- Fixed axle for an idler pulley, held at both ends. Datum: the inner face of its carrier, distances toward the pulley.
- Carrier: aluminium disc, 8 mm thick, with a 12 mm bore through it. The axle must sit fast here.
- Bearings: 12 mm bore, at 9 to 17 and 27 to 35, with a 10 mm spacer between. They are slid on from the free end and held by a DIN 471 circlip.
- Far support: a 12 mm socket from 48.9 to 57.9, entered blind during assembly.
- Belt load: 735 N sideways, centred at 22.5.
- The axle does not turn.
- Quantity: 600 a year.

With supports about 57 mm apart, the worst moment is at most 735 x 57 / 4 = 10.5 N m. On a 12 mm shaft that is 62 MPa, so plain C45 does without hardening.

Three fits share the nominal 12 mm. The carrier's end is 12.03 mm, to press in. The bearing seat is 11.99 mm, so the inner rings slide on by hand; they do not turn, so they need no press. The tip is 11.96 mm and chamfered, to find its socket blind.

A 16 mm collar, 9 mm long, fills the space between carrier and first bearing. It stops the press fit at the right depth and sets the pulley's position. The groove, 11.5 x 1.1 mm, starts at 35, right behind the second bearing. The tip ends at 56.5, short of the socket's floor.

It is turned from bar against the tailstock, and the three fitted lengths are ground. Plain end faces would give the centres nothing to hold, so each has a 60° centre hole, 2 mm drilled, 4.25 mm wide at the mouth and 4.5 mm deep.

The part in CadQuery (millimetres):

```python
"""Idler axle, drawn about z. z = 0 is the middle of the belt, and the carrier's inner face is at z = 22.5: a distance d in the brief lies at z = 22.5 - d."""

import cadquery as cq

LEAD_IN = 0.5  # chamfer of bores, spigots and shaft ends
FIT = 0.04  # play of a spigot, taken off its diameter
CARRIER_Z = 22.5
CARRIER_T = 8
IDLER_BEARING = (12, 28, 8)
FACE_W = 27
SPACER_L = 10
IDLER_SEAT_Z = FACE_W / 2
IDLER_CLIP_Z = IDLER_SEAT_Z - 2 * IDLER_BEARING[2] - SPACER_L
AXLE_GROOVE = (11.5, 1.1)
AXLE_COLLAR, AXLE_PRESS, AXLE_SLIP, AXLE_END = 16, 12.03, 11.99, -34
AXLE_TIP = IDLER_BEARING[0] - FIT  # in the far support's socket
CENTRE_HOLE = [(0, 4.5), (2, 3.9), (2, 1.95), (4.25, 0)]  # in both end faces, for turning and grinding: diameter and depth, from the drill's point to the mouth of the 60 degree cone


def turned(profile):
    """A round body about z, from the corners (diameter, z) of its half section."""
    return (
        cq.Workplane("XZ")
        .polyline([(d / 2, z) for d, z in profile])
        .close()
        .revolve(360, (0, 0, 0), (0, 1, 0))
    )


AXLE_TOP = CARRIER_Z + CARRIER_T

groove_d, groove_w = AXLE_GROOVE

result = turned([
    *[(d, AXLE_END + deep) for d, deep in CENTRE_HOLE],
    (AXLE_TIP - 2 * LEAD_IN, AXLE_END),
    (AXLE_TIP, AXLE_END + LEAD_IN),
    (AXLE_TIP, IDLER_CLIP_Z - groove_w),
    (groove_d, IDLER_CLIP_Z - groove_w),
    (groove_d, IDLER_CLIP_Z),
    (AXLE_SLIP, IDLER_CLIP_Z),
    (AXLE_SLIP, IDLER_SEAT_Z),
    (AXLE_COLLAR, IDLER_SEAT_Z),
    (AXLE_COLLAR, CARRIER_Z),
    (AXLE_PRESS, CARRIER_Z),
    (AXLE_PRESS, AXLE_TOP - LEAD_IN),
    (AXLE_PRESS - 2 * LEAD_IN, AXLE_TOP),
    *[(d, AXLE_TOP - deep) for d, deep in CENTRE_HOLE[::-1]],
])
```
